We need the plate that holds a motor's rear bearing and its encoder. z = 0 is the motor body's rear face, positive rearward.
- Body: bore 53, 1 mm O-ring, dowel 2.5 at (27.4, 11). Potted leads reach z = -2.3 at 180° (16 wide) and 240° (6.4 wide).
- Tie bolts: M3, heads 5.5 x 3, at (-16, 25.75) and quarter turns, below the cover.
- Cover: face at 4.5, bore 53, O-ring, M3 screws at (16, 25.75) and quarter turns.
- Bearing: 28 x 8, front at -0.3, held by a plate with M3 screws at radius 18.5, 120° and 300°; the plate's ears, 48.8 across, centre it in the front spigot.
- Encoder carrier: seat at 10, bore 20, M2.5 screws at radius 22, 90° and 270°.
- Turning sleeve: 15 mm; keep grease in.
- Cable ferrule: axis z = 10, rim 10.5 x 0.4 at x = -24.3, sleeve 6.2 outward from it; holds 60 N.

Bearing loads: 90 N radial, 134 N thrust. Outline 60 x 60 with M5 access at (±24.75, ±24.75). 20,000 yearly.

Many levels on one axis suit a die casting in A380, turned from both sides. Spigots of 52.97 mm locate the body and the cover with 0.03 mm of play. The front spigot is cut back where the potted leads cross it.

The 28 H7 bearing bore is 7.7 mm deep, so the ring stands 0.3 mm proud and the plate clamps the ring itself. Behind it, a 15.5 mm eye leaves 0.25 mm round the sleeve and holds back grease.

The encoder's deck has a 19.97 mm pilot. Its web is 3.5 mm thick, with 7.5 mm spokes where the M2.5 screws need thread. A flat at x = -19.1 lets the cable in, and an 11 x 2.5 mm slot traps the ferrule's rim.

Tie-bolt heads sink 3.1 mm, which leaves 1.4 mm beneath them. The 2.7 mm dowel hole limits turning to 0.2° either way, so the encoder keeps its angle.

The part in CadQuery (millimetres):

```python
"""Rear bracket. z = 0 is the rear face of the motor's body, here called the frame.

Names that end in _AT, and HUMP_END, are depths behind the motor's mounting face, which lies 87 in front of z = 0.
"""

from math import cos, radians, sin, sqrt, tan
import cadquery as cq

SIDE = 60
HALF = SIDE / 2
BRACKET_AT = 87
COVER_AT = 91.5
BRACKET_L = COVER_AT - BRACKET_AT
BOLT_CIRCLE = 70
BOLT_XY = BOLT_CIRCLE / 2 / sqrt(2)
CHANNEL_R, LIP_R = 4.5, 2  # corner channels, which clear an M5 socket head
SEAM = 0.3  # cast chamfer at each joint
PORT = (16, 25.75)  # a screw's way through the ribs beside the channels
STOCK = 0.4  # machining stock on the die castings
SKIN_DRAFT = 1
PIN_DRAFT = 3
CAST_R = 0.8
LEAD_IN = 0.5
SLIP = 0.03  # play of a spigot, taken off the spigot
SPIGOT_L = 3
STATOR_D = 53
M3_CLEAR, M3_COUNTERBORE, M3_HEAD_H = 3.4, 5.8, 3.1
FRAME_DOWEL, BRACKET_DOWEL_HOLE = (27.4, 11), 2.7  # clocks the bracket on the frame
REAR_BEARING = (12, 28, 8)
BEARING_PROUD = 0.3  # of the bracket's hub, so that the retainer clamps even the narrowest ring
REAR_BEARING_AT = BRACKET_AT - BEARING_PROUD
RETAINER_SCREW_R = 18.5
RETAINER_ANGLES = (120, 300)
RETAINER_BOSS_D = 8
SHAFT_GAP = 0.25
BRACKET_HUB_D, BRACKET_RIM_ID, BRACKET_WEB, SPOKE_T = 34, 49, 3.5, 7.5
COVER_SPIGOT_L, DECK_D, DECK_H, CARRIER_PILOT_D, CARRIER_PILOT_H = 2.5, 51, 3, 20, 2
RELIEF_D, RELIEF_DEPTH = 24, 0.5
BOSS_D = 6
WEB_STEP = 4  # under the deck's flat
POTTING_PLAY = 0.4
HUMP_END = 84.7
EARTH_ANGLE = 240
EARTH_POCKET_W = 6.4
CARRIER_AT = COVER_AT + COVER_SPIGOT_L + DECK_H
CARRIER_FLAT = 19.1
CARRIER_SCREW_R = 22
CARRIER_SCREW_ANGLES = (90, 270)
HUB_AT = REAR_BEARING_AT + REAR_BEARING[2]
HUB_SLEEVE_D = 15
POWER_BUSH_W = 15
SIGNAL_AT = 97
FERRULE_X = -24.3
FERRULE_D = 6.2
FERRULE_L = 4.5
FERRULE_RIM_D = 10.5
FERRULE_SLOT_W, FERRULE_SLOT_L, FERRULE_PLAY = 2.5, 11, 0.25


def slope(angle):
    return tan(radians(angle))


def polar(r, angle):
    return r * cos(radians(angle)), r * sin(radians(angle))


def pinwheel(x, y):
    """A point and its three copies at quarter turns."""
    return [(x, y), (-y, x), (-x, -y), (y, -x)]


COVER_SCREWS = pinwheel(*PORT)
TIE_BOLTS = pinwheel(-PORT[0], PORT[1])
RETAINER_SCREWS = [polar(RETAINER_SCREW_R, a) for a in RETAINER_ANGLES]
CARRIER_SCREWS = [polar(CARRIER_SCREW_R, a) for a in CARRIER_SCREW_ANGLES]


def outline(corners):
    """A polygon; a corner's third number is its radius."""
    points = [c[:2] for c in corners]
    sketch = cq.Sketch().polygon(points + points[:1])
    for x, y, radius in (c for c in corners if len(c) == 3):
        sketch = sketch.reset().vertices(cq.selectors.NearestToPointSelector((x, y, 0))).fillet(radius)
    return sketch.reset()


def turned(corners):
    """A polygon of (radius, z), revolved about Z."""
    return cq.Workplane("XZ").placeSketch(outline(corners)).revolve(360, (0, 0, 0), (0, 1, 0))


def level(z):
    return cq.Workplane("XY", origin=(0, 0, z))


def body_corners(inset=0):
    """The housing's section: a square with a channel along each corner."""
    flat, wall = HALF - inset, BOLT_XY - CHANNEL_R - inset
    corner = [(flat, wall, LIP_R - inset), (wall, wall, CHANNEL_R + inset), (wall, flat, LIP_R - inset)]
    return [(*pinwheel(x, y)[k], r) for k in range(4) for x, y, r in corner]


def body_sections(*levels):
    """The housing's section at each (z, inset), to be lofted."""
    return [outline(body_corners(inset)).moved(cq.Location(cq.Vector(0, 0, z))) for z, inset in levels]


SWING_R = 43  # just beyond the corners of the 60 x 60 outline
SPIGOT_R = (STATOR_D - SLIP) / 2
SHOULDER_Z, DECK_Z, SEAT_Z = BRACKET_L + COVER_SPIGOT_L, CARRIER_AT - BRACKET_AT, HUB_AT - BRACKET_AT
BRACKET_EYE_R, BRACKET_PILOT_R = HUB_SLEEVE_D / 2 + SHAFT_GAP, (CARRIER_PILOT_D - SLIP) / 2
BRACKET_FRONT = [(BRACKET_RIM_ID / 2, -SPIGOT_L), (SPIGOT_R - SEAM, -SPIGOT_L), (SPIGOT_R, LEAD_IN - SPIGOT_L), (SPIGOT_R, 0), (SWING_R, 0)]
BRACKET_REAR = [(SWING_R, BRACKET_L), (SPIGOT_R, BRACKET_L), (SPIGOT_R, SHOULDER_Z - LEAD_IN), (SPIGOT_R - SEAM, SHOULDER_Z), (SPIGOT_R - SEAM, DECK_Z),
                (BRACKET_PILOT_R, DECK_Z), (BRACKET_PILOT_R, DECK_Z + CARRIER_PILOT_H - SEAM), (BRACKET_PILOT_R - SEAM, DECK_Z + CARRIER_PILOT_H),
                (BRACKET_EYE_R, DECK_Z + CARRIER_PILOT_H)]
BRACKET_BORE = [(BRACKET_RIM_ID / 2, 0), (REAR_BEARING[1] / 2 + LEAD_IN, 0), (REAR_BEARING[1] / 2, LEAD_IN), (REAR_BEARING[1] / 2, SEAT_Z), (RELIEF_D / 2, SEAT_Z),
                (RELIEF_D / 2, SEAT_Z + RELIEF_DEPTH), (BRACKET_EYE_R, SEAT_Z + RELIEF_DEPTH)]
CROSSINGS = [(180, POWER_BUSH_W + 1), (EARTH_ANGLE, EARTH_POCKET_W)]  # angle, width
FERRULE_SLOT_X = FERRULE_X + FERRULE_SLOT_W / 2
FERRULE_RIM_Z, FERRULE_SLEEVE_Z = (SIGNAL_AT - d / 2 - FERRULE_PLAY - BRACKET_AT for d in (FERRULE_RIM_D, FERRULE_D))


def bracket_trough():
    """The cored room round the bearing's hub, less the bosses and spokes that stand in it."""
    front, floor, pin = -SPIGOT_L - STOCK, DECK_Z - BRACKET_WEB, slope(PIN_DRAFT)
    hub, rim, flare = BRACKET_HUB_D / 2, (BRACKET_RIM_ID - STOCK) / 2, (floor + STOCK) * pin
    trough = turned([(0, front), (rim, front), (rim - (floor - front) * pin, floor, CAST_R), (hub + flare, floor, CAST_R), (hub, -STOCK), (0, -STOCK)])
    trough = trough.cut(level(floor).pushPoints(RETAINER_SCREWS).circle(RETAINER_BOSS_D / 2 + flare).extrude(-STOCK - floor, taper=PIN_DRAFT))
    # spokes for the carrier's screws
    spoke = (
        level(floor)
        .center((hub + rim) / 2, 0)
        .rect(rim - hub + BRACKET_WEB, BOSS_D + 2 * (SPOKE_T - BRACKET_WEB) * pin)
        .extrude(BRACKET_WEB - SPOKE_T, taper=PIN_DRAFT)
    )
    for angle in CARRIER_SCREW_ANGLES:
        trough = trough.cut(spoke.rotate((0, 0, 0), (0, 0, 1), angle))
    # the web steps forward under the deck's flat
    step = level(floor).center(BRACKET_WEB - CARRIER_FLAT - HALF / 4, 0).rect(HALF / 2, SIDE).extrude(-WEB_STEP, taper=PIN_DRAFT)
    return trough.cut(step)


def bracket_casting():
    """Parts just behind the frame's joint."""
    front, deck, rear, pin = -SPIGOT_L - STOCK, DECK_Z + STOCK, DECK_Z + CARRIER_PILOT_H + STOCK, slope(PIN_DRAFT)
    skin, flare = (BRACKET_L - 2 * SEAM) * slope(SKIN_DRAFT), SEAT_Z * pin
    spigot, pilot, seat, eye = STATOR_D / 2 + STOCK, CARRIER_PILOT_D / 2 + STOCK, REAR_BEARING[1] / 2 - STOCK, BRACKET_EYE_R - STOCK
    foot, hub = spigot + 2 * CAST_R, BRACKET_HUB_D / 2
    sections = body_sections((-STOCK, SEAM + STOCK), (SEAM, 0), (BRACKET_L - SEAM, skin), (BRACKET_L + STOCK, skin + SEAM + STOCK))
    casting = cq.Workplane("XY").placeSketch(*sections).loft(ruled=True)
    casting = casting.union(turned([(0, front), (spigot, front), (spigot + SPIGOT_L * pin, -STOCK, CAST_R), (foot, -STOCK), (foot, BRACKET_L + STOCK),
                                    (spigot + COVER_SPIGOT_L * pin, BRACKET_L + STOCK, CAST_R), (spigot, SHOULDER_Z), (hub, SHOULDER_Z), (hub, deck),
                                    (pilot + CARRIER_PILOT_H * pin, deck, CAST_R), (pilot, rear), (0, rear)]))
    # the encoder's deck; its flat lets the cable in
    half_flat = sqrt((DECK_D / 2) ** 2 - CARRIER_FLAT ** 2)
    casting = casting.union(
        level(SHOULDER_Z)
        .moveTo(-CARRIER_FLAT, -half_flat)
        .threePointArc((DECK_D / 2, 0), (-CARRIER_FLAT, half_flat))
        .close()
        .extrude(deck - SHOULDER_Z, taper=PIN_DRAFT)
    )
    casting = casting.cut(bracket_trough())
    # the spigot is cut back to its O-ring where the power cores and the earth lug cross it
    spread = 2 * SPIGOT_L * pin
    for angle, width in CROSSINGS:
        crossing = (
            level(HUMP_END + POTTING_PLAY - BRACKET_AT - SPIGOT_L)
            .center(SPIGOT_R, 0)
            .rect(HALF / 3 + spread, width + 2 * POTTING_PLAY + spread)
            .extrude(SPIGOT_L, taper=PIN_DRAFT)
        )
        casting = casting.cut(crossing.rotate((0, 0, 0), (0, 0, 1), angle))
    return casting.cut(turned([(0, -STOCK), (seat, -STOCK), (seat - flare, SEAT_Z - STOCK, CAST_R), (eye, SEAT_Z - STOCK), (eye - flare, rear), (0, rear)]))


bracket = bracket_casting().intersect(turned(BRACKET_FRONT + BRACKET_REAR + BRACKET_BORE[::-1]))
bracket = (
    bracket.copyWorkplane(level(BRACKET_L))
    .pushPoints(TIE_BOLTS)
    .cboreHole(M3_CLEAR, M3_COUNTERBORE, M3_HEAD_H)
)
top = level(DECK_Z + CARRIER_PILOT_H)
bracket = bracket.copyWorkplane(top).pushPoints(COVER_SCREWS + RETAINER_SCREWS).hole(3)  # M3
bracket = bracket.copyWorkplane(top).pushPoints(CARRIER_SCREWS).hole(2.5)  # M2.5
bracket = bracket.copyWorkplane(top).pushPoints([FRAME_DOWEL]).hole(BRACKET_DOWEL_HOLE)
# the rim of the encoder cable's ferrule drops into a slot behind the spigot's wall
bracket = bracket.cut(
    level(FERRULE_RIM_Z)
    .center(FERRULE_SLOT_X, 0)
    .slot2D(FERRULE_SLOT_L, FERRULE_SLOT_W, 90)
    .extrude(COVER_SPIGOT_L + 1)
)
bracket = bracket.cut(
    cq.Workplane("XY")
    .box(FERRULE_L, FERRULE_SLOT_W, 1, centered=(False, True, False))
    .translate((FERRULE_SLOT_X - FERRULE_L, 0, FERRULE_SLEEVE_Z))
)

result = bracket
```
